A bench-top robot stands on the heads of the 24 M6 socket screws that hold its leg brackets, and bare steel heads would mark the table. Design the foot that goes on each head.

The head points down, is 10 mm across and 6 mm high, and takes a 5 mm hex key. Students retighten these screws now and then, so the key must reach them with the foot in place. The nearest screws are 26 mm apart.

Robot and payload may weigh 15 kg. On an uneven bench three feet may carry it all, 49 N each. The feet must stay on when the robot is lifted. Dry room; 480 a year.

Access for the key settles the shape: a ring instead of a cap. A 6.6 mm hole runs right through, wide enough for a 5 mm key, which measures 5.8 mm over its corners. The screw can then be turned from below while the foot stays on.

The head sits in a socket 10.2 mm wide and 1.5 mm deep, which centres the foot while the glue sets. Below it 3 mm of plastic keep the steel off the table.

The foot is 20 mm across, so neighbours stay 6 mm apart. With three feet carrying everything, 49 N on about 250 mm² of sole is about 0.2 MPa, so any plastic would bear it. PETG printed flat on the sole needs no support and no tooling. The upper rim is rounded by 1 mm, and the sole has a 0.5 mm chamfer.

CAD program (FreeCAD, mm):

```python
"""Foot pad."""

import FreeCAD as App
import Part
from FreeCAD import Vector

PAD_D, PAD_H, PAD_SOCKET = 20, 4.5, 1.5
PAD_KEY_HOLE = 6.6  # the 5 mm key reaches each screw through its foot
HEAD_D = 10

pad = Part.makeCylinder(PAD_D / 2, PAD_H)
pad = pad.makeFillet(1, [e for e in pad.Edges if abs(e.CenterOfMass.z - PAD_H) < 1e-4])
pad = pad.makeChamfer(0.5, [e for e in pad.Edges if abs(e.CenterOfMass.z) < 1e-4])
pad = pad.cut(Part.makeCylinder(PAD_KEY_HOLE / 2, PAD_H + 2, Vector(0, 0, -1)))
pad = pad.cut(Part.makeCylinder(HEAD_D / 2 + 0.1, PAD_SOCKET + 1, Vector(0, 0, PAD_H - PAD_SOCKET)))

result = pad
Part.show(result)
```
